Coins up to 26 mm across have to fall straight behind a payment door in two places: from the entry slot to the changer, over a gap of 71.5 mm, and from the changer to the return cup, over 76.5 mm. One design should serve both, so 600 are needed a year. The door's steel skin is the front boundary. The entry slot is 3.4 mm wide and reaches 25.5 mm behind the skin's back face. The return cup's mouth is 34 mm wide and runs from 3.5 to 34.5 mm behind that face. The lower piece also carries a small sloping steel plate welded to its back. Coins strike the inside all day, and the door is powder coated after welding.

The skin already makes one wall, so the guide only has to add three. It is a U of 1.5 mm DC01, laser cut, folded twice and welded to the skin by its two edges. Steel stands up to the coins and takes the sloping plate's weld.

Inside it is 37 mm wide and 35 deep from the skin. That passes a 26 mm coin at any angle and covers the full depth of the entry slot with 9.5 mm behind it. Over the return cup it is larger than the mouth that the cup is bought with: the cup's roof would leave a ledge of 3.5 mm along the skin and 1.5 mm at each side, and a coin that slides down the skin could stay standing there. A smaller guide wouldn't cure that, since the skin itself is the front wall. So the cup's designer is asked to have its mouth cut open to 37 x 35 mm, flush with the skin's back face and the guide's three walls. Under its roof the cup is hollow for a width of 70 mm and to 39.5 mm behind that face, so the cut goes through the roof alone. The model below shows only the guide, without the cup.

Both pieces are 60 mm long. In the upper gap that leaves 11.5 mm in all and in the lower 16.5, enough to fit the bought units without touching; whether a tumbling coin can slip out there must be tested. One length saves a second drawing and any mix-up at welding.

CAD program (CadQuery, mm):

```python
"""Coin chute. y runs back from the front face of the door's skin, so the chute starts at y = SKIN, on the skin's back face; z runs up from its lower end."""

import cadquery as cq

SKIN = 1.5

# coins fall from the slot to the changer, and from the changer to the cup
channel = (
    cq.Workplane("XY", origin=(0, SKIN, 0))
    .box(40, 38 - SKIN, 60, centered=(True, False, False))
    .edges("|Z and >Y")
    .fillet(2 * SKIN)
)
passage = (
    cq.Workplane("XY", origin=(0, SKIN, 0))
    .box(40 - 2 * SKIN, 38 - 2 * SKIN, 60, centered=(True, False, False))
    .edges("|Z and >Y")
    .fillet(SKIN)
)
chute = channel.cut(passage)

result = chute
```
